After its turns on a drum, the tail of a 4 mm aramid rope still pulls with about 135 N and has to be gripped. This part is the lower half of that grip. It stands on a flat plate, and the rope's centre passes 19 mm above the plate. Four M3 screws, ±10.5 mm along the rope and ±7 mm across it, come down through an upper jaw and thread into the plate; they are tightened to 0.8 N m. The upper jaw's gripping face will copy this one. The rope beds in with use, in all weathers, and the screws must still be able to follow it. Yearly need: 40.

The jaws must never touch, or the screws would stop pressing on the rope. I leave 1 mm between them, so this block is 18.5 mm high: 19 less half the gap.

A groove 4 mm wide and 0.8 mm deep guides the rope. With its twin above, the space is 0.8 + 1 + 0.8 = 2.6 mm, which squeezes the 4 mm rope firmly. Three cross flutes, 3.5 mm wide and 1.6 mm deep, let the rope bulge between the ribs, so it is held by shape as well as friction.

At 0.8 N m each M3 screw gives about 1.3 kN, 5.3 kN in all. Two faces at a friction of 0.1 hold about 1 kN, well above 135 N.

The block is 28 x 22 mm, just enough round the four 3.4 mm holes. It is milled from 6061; tumbling then rounds the ribs so that they do not cut fibres.

CAD program (CadQuery, mm):

```python
"""Clamp seat. The lower jaw, as high as the rope's last turn.

Drawn upside down: the gripping face lies on z = 0, and the face at z = 18.5 stands on the plate. The rope runs along x.
"""

import cadquery as cq

ARM_T = 8
DRUM_W = 23
DRUM_RIM = 2
ROPE = 4
TAIL_L = 28
TAIL_W = 22
TAIL_SCREW = (10.5, 7)
TAIL_GAP, TAIL_GRIP, FLUTES, FLUTE_W, FLUTE_DEPTH = 1, 0.8, (-6, 0, 6), 3.5, 1.6
TAIL_Z = ARM_T / 2 + DRUM_W - DRUM_RIM - ROPE / 2
CLEAR = {3: 3.4, 4: 4.5, 5: 5.5}
UP = (True, True, False)

thick = TAIL_Z - (ARM_T + TAIL_GAP) / 2

groove = cq.Workplane("XY").box(TAIL_L, ROPE, TAIL_GRIP, centered=UP)
flutes = (
    cq.Workplane("XY")
    .pushPoints([(x, 0) for x in FLUTES])
    .rect(FLUTE_W, TAIL_W)
    .extrude(FLUTE_DEPTH)
)

jaw = (
    cq.Workplane("XY")
    .box(TAIL_L, TAIL_W, thick, centered=UP)
    .edges("|Z")
    .fillet(3)
    .faces(">Z")
    .workplane(origin=(0, 0, thick))
    .rarray(2 * TAIL_SCREW[0], 2 * TAIL_SCREW[1], 2, 2)
    .hole(CLEAR[3])
    .cut(groove)
    .cut(flutes)
)

result = jaw
```
